This block joins the left thigh of a walking robot to its hip shaft, and ends the thigh's swing. Datum: the hip axis at the block's middle, thigh hanging down. One a year.

- Shaft: 8 mm, with 3.1 mm cross holes 6 mm to each side of the middle. Torque 4.5 N m, reversing, without play.
- Spacers bear on the hub at 11 mm each side. The bearing lugs beyond stand 25 mm apart.
- Thigh tube: 12 mm outside, its end 14 mm below the axis; it must be removable.
- Rubber stops lie on the inner side, 13.5 to 21.5 mm from the middle and 14 to 28 mm from the axis. Their flat radial faces stand 60 degrees from plumb, front and rear. The thigh must land flat on them at 40 degrees, with up to 18 N m. The inner lug is round there, with a radius of 11 mm.
- Two magnets, 3 mm across and 2 high, face up, 3 mm before and behind the axis. A sensor limits the height to 12 mm above the axis.
- Tendon bracket, on the inner side: its web lies 23.5 mm from the middle. Its flanges stand 35 mm before and behind the axis, end 11 mm below it and reach to 9 mm from the middle. Blocks inside the flanges come to 29 mm from the axis, 12.5 to 21.5 mm from the middle. The thigh must pass all this up to 58 degrees, as it squeezes the rubber.

Play under reversing torque is the main risk, so the hub is slit above the shaft. Two M3 bolts through hub and shaft draw it shut, and also lock it by shape.

Below, a slit socket holds the tube over 21 mm with two M3 screws. It is 24 mm wide, which leaves 0.5 mm to each lug.

The stops' faces stand at 60 degrees and must be met at 40, so the striker on the inner side has radial faces at 20 degrees each way. It reaches 22.5 mm from the middle, past the rubber's edge, and starts 13 mm below the axis, 2 mm clear of the lug. At 18 N m the force at 21 mm is 860 N, or 7.7 MPa over 14 x 8 mm of rubber.

The magnets sit in pockets in the hub's round top, with floors 7.8 mm above the axis, so they end at 9.8. All this is milled from one piece of 6061, so the striker needs no screwed joint of its own; the stop's load passes only through the clamps on tube and shaft.

CAD program (build123d, mm):

```python
"""Left hip block."""

import math
from typing import NamedTuple
from build123d import *

LEFT = -1
TUBE_D = 12
SLIT = 1
LEAD_IN = 0.5
PITCH = {2: 0.4, 3: 0.5, 4: 0.7, 5: 0.8, 6: 1}
CLEAR = {2: 2.4, 3: 3.4, 4: 4.5, 6: 6.6}
HEAD_SINK_D, HEAD_SINK = 6, 3  # counterbore of an M3 socket screw
DRILL_POINT = 140
LUG_GAP = 25
WING_T = 10
BUFFER_R = (14, 28)
STRIKER_ANGLE = 20
WING_Y = LUG_GAP / 2 + WING_T
HIP_BEARING = (8, 16, 18)
CROSS_BOLT_Y, CROSS_BOLT_D = (-6, 6), 3.1
MAGNET_D = 3
MAGNET_X = (-3, 3)
MAGNET_Z = 7.8
SOCKET_X, SOCKET_Y, SOCKET_R, SOCKET_SLIT, SOCKET_VENT = 20, 24, 1, 15, 9
SOCKET_SCREW_Y, SOCKET_SCREW_IN = 9, 6
SPARE_D, SPARE_X, SPARE_ROWS, SPARE_DEPTH = 2, (-6, 6), (2.5, 11.5), 7  # from the mouth: four holes in the outer side, and only the first row's two in the striker's side
HEAD_Y = 22  # width of the hub
HIP_MOUTH, HIP_SEAT, HIP_NECK = 35, 14, 13
HIP_HOLLOW = 7  # above the tube's seat
HIP_CHAMFER = 1  # at the mouth, which passes the tendon bracket while a buffer is squeezed


def turned(x, z, angle):
    """The point (x, z), turned about y."""
    a = math.radians(angle)
    return x * math.cos(a) + z * math.sin(a), z * math.cos(a) - x * math.sin(a)


def from_plumb(r, angle):
    """The point (x, z) that lies so many degrees behind the line straight down."""
    return turned(0, -r, -angle)


STRIKER = [from_plumb(r, way * STRIKER_ANGLE) for way in (-1, 1) for r in (HIP_NECK / math.cos(math.radians(STRIKER_ANGLE)), BUFFER_R[1])[::-way]]
X, Y, Z = Vector(1, 0, 0), Vector(0, 1, 0), Vector(0, 0, 1)
UP, DOWN = (Align.CENTER, Align.CENTER, Align.MIN), (Align.CENTER, Align.CENTER, Align.MAX)


class Bore(NamedTuple):
    """A hole from `at` along `way`. kind: drill, flat (flat floor), tap, ream, or seat (bored to a shoulder). flare: a trumpet at its mouth."""
    at: tuple
    way: Vector
    d: float
    depth: float
    kind: str = "drill"
    through: bool = False
    lead: float = 0
    flare: tuple = ()

    @property
    def core(self):
        """Diameter and full depth of what is drilled."""
        if self.kind == "tap":
            return self.d - PITCH[self.d], self.depth + (0 if self.through else 2 * PITCH[self.d])
        return self.d, self.depth


def trumpet(d, r, depth):
    """The room of a hole's rounded mouth, under z = 0."""
    with BuildPart() as room:
        with BuildSketch(Plane.XZ):
            Rectangle(d / 2 + r, depth, align=(Align.MIN, Align.MAX))
            with Locations((d / 2 + r, -depth)):
                Circle(r, mode=Mode.SUBTRACT)
        revolve(axis=Axis.Z)
    return room.part


def drill(holes):
    for hole in holes:
        with Locations(Plane(hole.at, z_dir=-hole.way)):
            Cylinder(hole.d / 2, hole.depth, align=DOWN, mode=Mode.SUBTRACT)
            if hole.flare:
                add(trumpet(hole.d, *hole.flare), mode=Mode.SUBTRACT)
            if hole.lead:
                Cone(hole.d / 2, hole.d / 2 + hole.lead, hole.lead, align=DOWN, mode=Mode.SUBTRACT)
            if hole.lead and hole.through:
                with Locations((0, 0, -hole.depth)):
                    Cone(hole.d / 2 + hole.lead, hole.d / 2, hole.lead, align=UP, mode=Mode.SUBTRACT)
            if hole.kind in ("drill", "tap") and not hole.through:
                d, depth = hole.core
                Cylinder(d / 2, depth, align=DOWN, mode=Mode.SUBTRACT)
                with Locations((0, 0, -depth)):
                    Cone(0, d / 2, d / 2 / math.tan(math.radians(DRILL_POINT / 2)), align=DOWN, mode=Mode.SUBTRACT)


def block(x, y, z, mode=Mode.ADD):
    """A box. Each side is a size about the middle, or (from, to)."""
    spans = [sorted(s) if isinstance(s, tuple) else (-s / 2, s / 2) for s in (x, y, z)]
    with Locations(tuple(sum(s) / 2 for s in spans)):
        Box(*(b - a for a, b in spans), mode=mode)


def pinch(at, way, width, sunk=False):
    """The holes of an M3 screw that draws the slit in the middle of a clamp shut."""
    far = tuple(Vector(at) + way * width)
    holes = [Bore(at, way, CLEAR[3], width / 2 - 0.4), Bore(far, -way, 3, width / 2, "tap", True)]
    return [Bore(at, way, HEAD_SINK_D, HEAD_SINK, "flat")] * sunk + holes


def socket(mouth, neck):
    """The body of a tube socket."""
    with BuildSketch(Plane.XY.offset(-mouth)) as section:
        RectangleRounded(SOCKET_X, SOCKET_Y, SOCKET_R)
    extrude(section.sketch, amount=mouth - neck)


def socket_screws(mouth):
    return [(SOCKET_X / 2, y, SOCKET_SCREW_IN - mouth) for y in (-SOCKET_SCREW_Y, SOCKET_SCREW_Y)]


def socket_holes(mouth, seat, striker=0):
    """striker: the side on which one takes the place of the second row of spare holes."""
    return [Bore((0, 0, -mouth), Z, TUBE_D, mouth - seat, "seat", lead=LEAD_IN),
            *[hole for at in socket_screws(mouth) for hole in pinch(at, -X, SOCKET_X)],
            *[Bore((x, way * SOCKET_Y / 2, row - mouth), -way * Y, SPARE_D, SPARE_DEPTH)
              for way in (-1, 1) for row in SPARE_ROWS[:1 if way == striker else 2] for x in SPARE_X]]


def socket_slit(mouth, width=SOCKET_Y):
    block(SLIT, width, (-mouth, SOCKET_SLIT - mouth), Mode.SUBTRACT)


def through_y(x, z, d, width, lead=0):
    """A reamed hole through the hub, along y."""
    return Bore((x, width / 2, z), -Y, d, width, "ream", True, lead)


def hip_block_holes(side):
    return [through_y(0, 0, HIP_BEARING[0], HEAD_Y, LEAD_IN), *socket_holes(HIP_MOUTH, HIP_SEAT, striker=-side),
            *[Bore((SOCKET_X / 2, y, 0), -X, CROSS_BOLT_D, SOCKET_X, through=True) for y in CROSS_BOLT_Y],
            *[Bore((x, 0, SOCKET_X / 2), -Z, MAGNET_D + 0.1, SOCKET_X / 2 - MAGNET_Z, "flat") for x in MAGNET_X],
            Bore((0, 0, -HIP_SEAT), Z, SOCKET_VENT, HIP_HOLLOW, "flat")]


side = LEFT

with BuildPart() as hip:
    with BuildSketch(Plane.XZ):
        Circle(SOCKET_X / 2)
        Rectangle(SOCKET_X, HIP_NECK, align=(Align.CENTER, Align.MAX))
    extrude(amount=HEAD_Y / 2, both=True)
    socket(HIP_MOUTH, HIP_NECK)
    block(SOCKET_X, (0, -side * SOCKET_Y / 2), (-HIP_MOUTH, -HIP_NECK))
    with BuildSketch(Plane.XZ) as outline:
        Rectangle(SOCKET_X, 2 * HIP_MOUTH)
        chamfer(outline.vertices(), HIP_CHAMFER)
    extrude(amount=SOCKET_Y, both=True, mode=Mode.INTERSECT)
    with BuildSketch(Plane.XZ):
        Polygon(*STRIKER, align=None)
    extrude(amount=WING_Y, dir=-side * Y)
    drill(hip_block_holes(side))
    socket_slit(HIP_MOUTH, 2 * WING_Y)
    block(SLIT, HEAD_Y, (0, SOCKET_X / 2), Mode.SUBTRACT)

result = hip.part
```
